- Guides the outer end of a sliding arm on a lathe's steady rest. It must leave the arm free to slide at all times; a separate lever does the locking.
- Datum: the bracket's front face, on which the arm slides.
- Arm: 8 mm plate that may be up to 8% over size, plus 0.07 mm of coating on each face. Its slot is 10.5 mm wide and uncoated.
- An M8 x 25 socket screw holds this part to a 10 mm thick tapped bracket, at 12 N m (7.5 kN). The bracket's whole thread should be used.
- The lever's stud runs in the same slot, 52 mm nearer the spindle axis, which is 394 mm from this part. Sideways play here is magnified at the axis.
- It also serves as the arm's inward stop.
- Wood dust; 1,500 a year.

To stay free, the arm must never feel the screw's force. The bush therefore stands on the bracket with its own neck, 9 mm long. That is longer than the thickest coated arm: 8 × 1.08 + 0.14 = 8.8 mm.

The neck is 10.3 mm across in the 10.5 slot, and its 8.05 bore fits the screw closely, because play here swings the arm's tip. What remains of the wall is 32 mm², so 7.5 kN gives about 230 MPa, which drawn 11SMnPb30 carries.

Under its head an ISO 4762 M8 has a fillet that may reach 9.2 mm across. On a sharp-edged 8.05 bore the head would ride on that edge and not sit flat on the flange. The bore therefore has a 90° countersink to 9.4 mm at the flange's outer face. It is 0.7 mm deep, so it stays within the flange and takes nothing from the neck's wall.

A flange of 22 x 4 mm overlaps the slot by nearly 6 mm on each side and keeps the arm from lifting. Neck and flange take 13 mm of the screw, leaving 12 for the bracket's 10 mm thread. It is turned from bar in one piece and blackened, which adds almost nothing to the fit.

The model, in CadQuery:

```python
"""Guide bush. Screwed down on the bracket with 12 N m and threadlocker.

The flange's underside lies on z = 0; the neck runs down to the bracket's front face at z = -9.
"""

import cadquery as cq

ARM_T = 8
SLOT_W = 10.5
EDGE = 0.3
COLLAR_D, COLLAR_T = 22, 4
NECK_D, NECK_BORE = SLOT_W - 0.2, 8.05  # the neck runs in the arm's slot and fits its screw closely
BORE_SINK = 9.4  # countersink that clears the fillet under the screw's head, up to 9.2 across
BUSH_L = ARM_T + 1  # the guide bush stands on the bracket and clears a coated arm cut from the thickest plate
neck = BUSH_L

collar = (
    cq.Workplane("XY")
    .circle(COLLAR_D / 2)
    .extrude(COLLAR_T)
    .edges("%CIRCLE")
    .chamfer(EDGE)
    .faces("<Z")
    .workplane()
    .circle(NECK_D / 2)
    .extrude(neck)
    .faces(">Z")
    .workplane()
    .cskHole(NECK_BORE, BORE_SINK, 90)
)

result = collar
```
